Keeps a hand-turned shaft from sliding out of its housing.

- Datum: the housing's end face, a ring of 30 mm outside and 18 mm inside diameter.
- Shaft: 17.95 mm in diameter, standing 13 mm out of that face. It has a flat 1 mm deep and 8 mm long, centred 6.2 mm from the face.
- The shaft needs 0.2 mm of end float.
- Load: only the sideways pull of a hand on the shaft's lever, 300 N at most. The part turns slowly against the oiled face.
- Room: a neighbouring screw head begins 18 mm from the shaft's axis.
- It must come off with a hex key, so that the shaft can be drawn out.
- 2,000 a year.

A plain ring with one set screw does this. It is turned, bored and parted from free-cutting steel 11SMnPb30, then drilled, tapped and blackened.

- The bore is 18 mm, a sliding fit on the shaft.
- At 12 mm long, with 0.2 mm of float, its middle falls on the centre of the flat and the shaft's end still shows.
- The outside is 32 mm. That covers the whole 30 mm housing face and stays inside the 18 mm radius allowed.
- The wall is 7 mm, more than one diameter of an M6 thread. An M6 x 8 screw standing on the flat ends flush with the outside, so nothing catches a hand.
- Edges are broken by 0.5 mm.

CAD program (CadQuery, mm):

```python
"""Collar. The origin is its middle, on the shaft's axis (Z); the housing's end face lies at z = 6.2."""

import cadquery as cq

FAR_BORE_D = 18
COLLAR_D = 32
COLLAR_L = 12
M6 = 6
EDGE = 0.5

collar = (
    cq.Workplane("XY")
    .cylinder(COLLAR_L, COLLAR_D / 2)
    .faces(">Z")
    .workplane()
    .hole(FAR_BORE_D)
    .edges("%CIRCLE")
    .chamfer(EDGE)
)
collar = collar.cut(cq.Workplane("YZ").circle(M6 / 2).extrude(COLLAR_D))

result = collar
```
